- Front end of a servo motor: bolts to the machine, holds the shaft's fixed bearing and carries the rest. 3,000 a year.
- Datum: shaft axis and flange face; lengths run rearward.
- Machine: spigot 130 j6, 3.5 forward; four M10 bolts on a 165 circle at the diagonals, put in from behind, washers 20 across.
- Bearing 52 x 15 from 22 to 37, held by a plate 86 across, whose pilot, 51.8 x 4, presses on the outer ring: six M5 threads on a 75 circle from 0°, 3 mm dowel at radius 30.5, 0°.
- Shaft seal 37 x 7, changed from the front; a 32 mm collar passes behind it.
- Next housing at 100: 118 square, corners on a 150 circle; pilot 111.9 x 6; four M6 screws on a 128 circle; 3 mm dowel at radius 62, 36°.
- End winding: radius 52, from 78 on.
- 831 N radial, 150 N axial, 30 N m, 92 °C; oil at the face.
- Width at most 155.

The bolts decide the outside. An M10 head needs 8 mm round an axis at radius 82.5, and the next housing's corners reach 75. So each diagonal gets a flat, 50.5 from the axis at the neck, that runs out near 85. The flange is 138 square, because a washer reaches 58.3 + 10 from the centre.

The necked shape needs four slides in the mould. A356, gravity die-cast, suits the thick sections, and the seats are turned afterwards.

Six pockets in the face take the M5 heads below the flange face, and a spot face under each head gives a sealing washer a flat seat against oil. Behind them, six ribs 11 wide carry the screws to the bearing's boss. The web between front and rear pockets is 5.5 thick.

The seal sits in the hub from 5 to 12, against a stop with a 33 mm bore that lets the collar through. The boss ends at 40.8. The flange's back is turned to 14 thick for the washers.

CAD program (build123d, mm):

```python
"""Front housing."""

from math import cos, hypot, radians, sin, tan
from build123d import *

FLANGE, FLANGE_CORNER_D, FLANGE_T = 138, 188, 14
FLANGE_CORNER_R = 3
FLANGE_BACK_D, FLANGE_BACK_STEP, FLANGE_BACK_DRAFT = 136, 1.7, 1.5  # outside this circle its back is turned flat for the bolts' washers
BOLT_CIRCLE, BOLT_HOLE, BOLT_SINK_D = 165, 12, 12.8
SPIGOT_D, SPIGOT_H = 130, 3.5
EDGE_BREAK = 0.5  # on the flange's cut edges that a hand meets
DISH_D, DISH_Z = 119, 2
POCKET_D, POCKET_Z, POCKET_DRAFT, POCKET_FILLET = 100, 10.5, 5, 1.8
RIBS, RIB_W = 6, 3
HUB_Z, HUB_D, HUB_ROOT_D, HUB_BORE = DISH_Z, 42, 54, 37
FACE_SCREW_CIRCLE = 75
BODY, BODY_CORNER_D = 118, 150
NECK, FACET_FROM, FACET_TO, BODY_EDGE_R = 101, 32, 85, 2
FINS_Z = 100
LEAD_IN = 0.5
CORE_DRAFT = 2
REGISTER_D = 112
REGISTER_DEPTH = 6.5
DOWEL_D = 3
DOWEL_L = 10
DOWEL_PROUD = 3
DOWEL_SEAT_L = DOWEL_L - DOWEL_PROUD + 1
JOINT_DOWEL_AT, PLATE_DOWEL_AT = (62, 36), (30.5, 0)  # radius, angle
TIE_CIRCLE = 128
PITCH = {3: 0.5, 4: 0.7, 5: 0.8, 6: 1, 8: 1.25}
CLEAR = {3: 3.4, 4: 4.5, 5: 5.5}
TIE_TAP = 17
SEAL_Z = 5
SEAL_W = 7
SEAL_STOP_D = 33
SEAL_STOP_T = 2
FRONT_BEARING, FRONT_BEARING_Z, FRONT_SHOULDER_D = (25, 52, 15), 22, 45  # bore, outside, width
FRONT_BOSS_D, FRONT_FLOOR_Z, SCREW_BOSS_W = 63, 16, 11
FACE_SEAL = (5.7, 9, 1)
SPOT_FACE_D = 10
NECK_ROOM_D, WINDING_ROOM_D, WINDING_ROOM_Z = 91, 108, 52
PLATE_PILOT_H = 4
PLATE_GAP = 0.2
FRONT_BEARING_END = FRONT_BEARING_Z + FRONT_BEARING[2]
FRONT_BOSS_Z, SEAL_STOP_Z = FRONT_BEARING_END + PLATE_PILOT_H - PLATE_GAP, SEAL_Z + SEAL_W
UP = (Align.CENTER, Align.CENTER, Align.MIN)


def slope(angle):
    return tan(radians(angle))


def polar(radius, angle):
    return radius * cos(radians(angle)), radius * sin(radians(angle))


def on_circle(diameter, count, start=0):
    return [polar(diameter / 2, start + 360 * k / count) for k in range(count)]


BOLTS, TIES = on_circle(BOLT_CIRCLE, 4, 45), on_circle(TIE_CIRCLE, 4, 45)
FACE_SCREWS = on_circle(FACE_SCREW_CIRCLE, RIBS)
JOINT_DOWEL, PLATE_DOWEL = polar(*JOINT_DOWEL_AT), polar(*PLATE_DOWEL_AT)


def outline(points, plane=Plane.XZ):
    """A polygon through (u, v) or (u, v, corner radius); on XZ it is the half section of a round piece."""
    with BuildSketch(plane) as sketch:
        with BuildLine():
            Polyline([p[:2] for p in points], close=True)
        make_face()
        for u, v, radius in (p for p in points if len(p) == 3):
            fillet(sketch.vertices().sort_by_distance((u, v, 0))[0], radius)
    return sketch.sketch


def cut_square(side, corner_d, z=0, edge_r=0):
    """A square whose corners are cut off by a circle."""
    with BuildSketch(Plane.XY.offset(z)) as sketch:
        Rectangle(side, side)
        Circle(corner_d / 2, mode=Mode.INTERSECT)
        if edge_r:
            fillet(sketch.vertices(), edge_r)
    return sketch.sketch


def rim(part, z):
    """The edges round the outside of the flat face at that level."""
    return part.faces().filter_by(Axis.Z).filter_by_position(Axis.Z, z - 0.01, z + 0.01).sort_by(SortBy.AREA)[-1].outer_wire().edges()


def drill_depth(size, thread):
    """Full-diameter depth of the core hole under a blind thread."""
    return thread + 3 * PITCH[size]


def tapped_hole(size, thread):
    """A blind tapped hole from z = 0 down: the thread, the rest of the core hole, the drill's point."""
    core, deep = (size - PITCH[size]) / 2, drill_depth(size, thread)
    with BuildPart() as hole:
        revolve(outline([(0, 0), (size / 2, 0), (size / 2, -thread), (core, -thread), (core, -deep), (0, -deep - core / slope(59))]), Axis.Z)
    return hole.part


def blind_hole(diameter, depth):
    """A hole from z = 0 down, with a lead-in, that ends in the drill's point."""
    r = diameter / 2
    with BuildPart() as hole:
        revolve(outline([(0, 0), (r + 0.3, 0), (r, -0.3), (r, -depth), (0, -depth - r / slope(59))]), Axis.Z)
    return hole.part


def pocket_between_ribs(section, rib_w, mouth, draft, radius):
    """One of six cast pockets, about the x axis: a turned recess less two drafted ribs, with filleted corners."""
    floor = max((v.Z for v in section.vertices()), key=lambda z: abs(z - mouth))
    past = 2 if floor > mouth else -2
    rib = [(side * (rib_w / 2 + abs(z - mouth) * slope(draft) * (1 if z != mouth - past else -1)), z)
           for side, z in ((-1, mouth - past), (1, mouth - past), (1, floor + past), (-1, floor + past))]
    with BuildPart() as pocket:
        revolve(section.rotate(Axis.Z, -180 / RIBS), Axis.Z, 360 / RIBS)
        for side in (-1, 1):
            extrude(outline(rib, Plane.YZ.rotated((0, 0, side * 180 / RIBS))), POCKET_D, dir=(*polar(1, side * 180 / RIBS), 0), mode=Mode.SUBTRACT)
        top = pocket.faces().sort_by(Axis.Z)[0 if floor > mouth else -1]
        fillet(pocket.edges() - top.edges(), radius)
    return pocket.part


SPIGOT = [(SPIGOT_D / 2 - LEAD_IN, -SPIGOT_H), (SPIGOT_D / 2, LEAD_IN - SPIGOT_H), (SPIGOT_D / 2, 0)]
SEAL_SEAT = [(HUB_BORE / 2 + 0.3, HUB_Z), (HUB_BORE / 2, HUB_Z + 1), (HUB_BORE / 2, SEAL_STOP_Z)]
FRONT_BORES = [(SEAL_STOP_D / 2, SEAL_STOP_Z), (SEAL_STOP_D / 2, SEAL_STOP_Z + SEAL_STOP_T),
               (FRONT_SHOULDER_D / 2, SEAL_STOP_Z + SEAL_STOP_T + 3), (FRONT_SHOULDER_D / 2, FRONT_BEARING_Z), (FRONT_BEARING[1] / 2, FRONT_BEARING_Z),
               (FRONT_BEARING[1] / 2, FRONT_BOSS_Z - LEAD_IN), (FRONT_BEARING[1] / 2 + LEAD_IN, FRONT_BOSS_Z)]


def register_outline(diameter, face, way):
    """(r, z) along the recess that takes a pilot, from its lead-in at the joint face to its floor."""
    return [(diameter / 2 + LEAD_IN, face), (diameter / 2, face + way), (diameter / 2, face + way * REGISTER_DEPTH)]


def flange_back(radius):
    """(r, z) on the flange's back as it is cast."""
    return radius, FLANGE_T + FLANGE_BACK_STEP + (FLANGE_BACK_D / 2 - radius) * slope(FLANGE_BACK_DRAFT)


DISH = [(DISH_D / 2 + EDGE_BREAK, -SPIGOT_H), (DISH_D / 2 - EDGE_BREAK * slope(POCKET_DRAFT), EDGE_BREAK - SPIGOT_H),
        (DISH_D / 2 - (SPIGOT_H + DISH_Z) * slope(POCKET_DRAFT), DISH_Z)]
TURNED_BACK = [(FLANGE, FLANGE_T), (FLANGE_BACK_D / 2, FLANGE_T), (FLANGE_BACK_D / 2, FLANGE_T + FLANGE_BACK_STEP - EDGE_BREAK),
               flange_back(FLANGE_BACK_D / 2 - EDGE_BREAK)]


def front_housing_shape(back):
    """Without its drilled holes; back is the section of the flange's back from its rim inward, as cast or as turned."""
    corner, register = BODY_CORNER_D / 2, FINS_Z - REGISTER_DEPTH
    facet_slope = (corner - 0.5 - NECK / 2) / (FACET_TO - FACET_FROM)
    pocket_in = (POCKET_Z - DISH_Z) * slope(POCKET_DRAFT)
    core_in = (FRONT_BOSS_Z - FRONT_FLOOR_Z) * slope(CORE_DRAFT)
    face_pocket = pocket_between_ribs(outline([(HUB_D / 2, DISH_Z), (POCKET_D / 2, DISH_Z), (POCKET_D / 2 - pocket_in, POCKET_Z),
                                               (HUB_ROOT_D / 2, POCKET_Z)]), RIB_W, DISH_Z, POCKET_DRAFT, POCKET_FILLET)
    core_pocket = pocket_between_ribs(outline([(FRONT_BOSS_D / 2, FRONT_BOSS_Z), (NECK_ROOM_D / 2 - 1, FRONT_BOSS_Z),
                                               (NECK_ROOM_D / 2 - 1 - core_in, FRONT_FLOOR_Z),
                                               (FRONT_BOSS_D / 2 + core_in, FRONT_FLOOR_Z)]), SCREW_BOSS_W, FRONT_BOSS_Z, CORE_DRAFT, 3)
    with BuildPart() as housing:
        # body, with four facets that clear the mounting bolts
        extrude(cut_square(BODY, BODY_CORNER_D, DISH_Z), FINS_Z - DISH_Z)
        for angle in range(45, 360, 90):
            facet = [(NECK / 2, 0), (NECK / 2, FACET_FROM), (NECK / 2 + (FINS_Z - FACET_FROM) * facet_slope, FINS_Z), (BODY, FINS_Z), (BODY, 0)]
            extrude(outline(facet, Plane.XZ.rotated((0, 0, angle))), BODY / 2, both=True, mode=Mode.SUBTRACT)
        fillet(housing.edges() - housing.edges().group_by(Axis.Z)[0] - housing.edges().group_by(Axis.Z)[-1], BODY_EDGE_R)
        # flange and spigot
        revolve(outline([(0, -SPIGOT_H), *SPIGOT, (FLANGE, 0), *back, flange_back(0)]), Axis.Z)
        extrude(cut_square(FLANGE, FLANGE_CORNER_D, -FINS_Z, FLANGE_CORNER_R), 3 * FINS_Z, mode=Mode.INTERSECT)
        fillet([e for e in housing.edges() if FLANGE_T < e.center().Z < flange_back(0)[1] and hypot(e.center().X, e.center().Y) < BODY / 2 + 2
                and not e.is_closed], 3)
        # dish, hub and the pockets between the ribs
        revolve(outline([(0, -SPIGOT_H), *DISH, (0, DISH_Z)]), Axis.Z, mode=Mode.SUBTRACT)
        with PolarLocations(0, RIBS):
            add(face_pocket, mode=Mode.SUBTRACT)
        # seal seat, bearing seat, room for the clamp plate and the end winding, register
        room_in = (register - WINDING_ROOM_Z) * slope(CORE_DRAFT)
        revolve(outline([(0, HUB_Z), *SEAL_SEAT, *FRONT_BORES, (NECK_ROOM_D / 2, FRONT_BOSS_Z), (NECK_ROOM_D / 2, FRONT_BOSS_Z + 2),
                         (WINDING_ROOM_D / 2 - room_in, WINDING_ROOM_Z, 10), (WINDING_ROOM_D / 2, register),
                         *register_outline(REGISTER_D, FINS_Z, -1)[::-1], (0, FINS_Z)]), Axis.Z, mode=Mode.SUBTRACT)
        with PolarLocations(0, RIBS, 180 / RIBS):
            add(core_pocket, mode=Mode.SUBTRACT)
    return housing.part


with BuildPart() as housing:
    add(front_housing_shape(TURNED_BACK))
    # the flange's rim is broken on both sides
    chamfer([*rim(housing.part, 0), *rim(housing.part, FLANGE_T)], EDGE_BREAK)
    # holes for the mounting bolts
    with Locations([Location(place, (180, 0, 0)) for place in BOLTS]):
        CounterSinkHole(BOLT_HOLE / 2, BOLT_SINK_D / 2, 2 * FLANGE_T, 90)
    with Locations([(x, y, FLANGE_T) for x, y in BOLTS]):
        CounterSinkHole(BOLT_HOLE / 2, BOLT_HOLE / 2 + EDGE_BREAK, FLANGE_T, 90)
    # holes for face screws, tie screws and dowels
    with Locations(FACE_SCREWS):
        Cylinder(CLEAR[5] / 2, FRONT_BOSS_Z, align=UP, mode=Mode.SUBTRACT)
        Cylinder(SPOT_FACE_D / 2, POCKET_Z + FACE_SEAL[2], align=UP, mode=Mode.SUBTRACT)
    with Locations([(x, y, FINS_Z) for x, y in TIES]):
        add(tapped_hole(6, TIE_TAP), mode=Mode.SUBTRACT)
    with Locations((*JOINT_DOWEL, FINS_Z), (*PLATE_DOWEL, FRONT_BOSS_Z)):
        add(blind_hole(DOWEL_D, DOWEL_SEAT_L), mode=Mode.SUBTRACT)

result = housing.part
```
